This part carries a centrifuge rotor on its motor shaft. The rotor must run centred at 3,500 rpm, take 0.55 N m, and lift off by hand for cleaning. Heights count from the shaft's upper end.

**Motor.** The shaft is 10 mm across, with a flat 4.5 mm from its axis along the last 14 mm. The motor's boss ends at -16.6 mm. A rubber collar of 34 mm bore surrounds you from -12.6 to -5.6 mm; leave at least 6 mm all round for cooling air.

**Rotor hub.** Its bore is 15 mm from height 5.5 to 22 mm, then narrows by 1 mm in diameter per millimetre of height, down to 8.5 mm. A 3.4 mm cross slot, open below, ends at 19.5 mm. The hub's top is at 32.9 mm, where an M8 dome nut, 9.6 mm deep inside, is tightened with up to 5 N m.

Spilt samples, water and ethanol reach it. We build 3,000 machines a year, with one in each.

Centring and easy release both come from the cone. Its flank stands 26.6° to the axis, so it lets go while friction stays below tan 26.6° = 0.5. The 14.92 mm cylinder below only guides the hub, with 0.08 mm of play, and the 20 mm shoulder stays 1.5 mm beneath it. Nothing but the cone therefore sets the hub's position.

All these diameters share one axis, so the part is turned, in 303 stainless, which machines well and stands the spills.

The socket's floor rests on the shaft's end and fixes the height. An M5 set screw at -7.5 mm presses on the flat. A 3 mm cross hole at 17.5 mm holds a drive pin, which ends 0.5 mm short of the slot's end so that the cone seats first.

The M8 thread starts 1.9 mm below the hub's top, so the nut clamps before it runs out of thread. At 5 N m it pulls about 5 / (0.2 × 0.008) = 3,100 N, or 103 MPa in the 6.2 mm relief.

The model, in FreeCAD:

```python
"""Spindle. The flat floor of its socket stands on the end of the motor's shaft.

Here z counts up from the bench: the shaft's upper end, height 0 in the brief, is at z = 141.
"""

import FreeCAD as App
import Part
from FreeCAD import Vector

SHAFT_D = 10
SHAFT_TOP = 141
GRUB_Z = 133.5
SPINDLE_D, SPINDLE_LOW, SPINDLE_TOP, PILOT_D, PILOT_LOW = 20, 126, 182.5, 14.92, 145
CONE_LOW, CONE_TOP, CONE_D, CONE_TAPER, RELIEF_D, THREAD_Z, PIN_Z = 163, 169, 15, 1, 6.2, 172, 158.5


def turned(corners):
    """A solid about z from corners (r, z)."""
    points = [Vector(r, 0, z) for r, z in corners]
    face = Part.Face(Part.makePolygon(points + points[:1]))
    return face.revolve(Vector(0, 0, 0), Vector(0, 0, 1), 360)


def cone_r(z):
    return (CONE_D - CONE_TAPER * (z - CONE_LOW)) / 2


def cone_z(d):
    return CONE_LOW + (CONE_D - d) / CONE_TAPER


spindle = turned([(SHAFT_D / 2, SPINDLE_LOW), (SPINDLE_D / 2, SPINDLE_LOW), (SPINDLE_D / 2, PILOT_LOW), (PILOT_D / 2, PILOT_LOW), (PILOT_D / 2, cone_z(PILOT_D)),
                  (cone_r(CONE_TOP), CONE_TOP), (RELIEF_D / 2, CONE_TOP), (RELIEF_D / 2, THREAD_Z), (4, THREAD_Z), (4, SPINDLE_TOP - 1), (3, SPINDLE_TOP), (0, SPINDLE_TOP),
                  (0, SHAFT_TOP), (4.9, SHAFT_TOP), (4.9, SHAFT_TOP - 0.5), (SHAFT_D / 2, SHAFT_TOP - 0.5)])
pilot_root = [e for e in spindle.Edges if isinstance(e.Curve, Part.Circle)
              and abs(e.Curve.Radius - PILOT_D / 2) < 1e-4 and abs(e.Curve.Center.z - PILOT_LOW) < 1e-4]
spindle = spindle.makeFillet(0.4, pilot_root)

pin_hole = Part.makeCylinder(1.5, SPINDLE_D, Vector(-SPINDLE_D / 2, 0, PIN_Z), Vector(1, 0, 0))
grub_hole = Part.makeCylinder(2.5, SPINDLE_D, Vector(0, 0, GRUB_Z), Vector(1, 0, 0))

result = spindle.cut(pin_hole).cut(grub_hole)
Part.show(result)
```
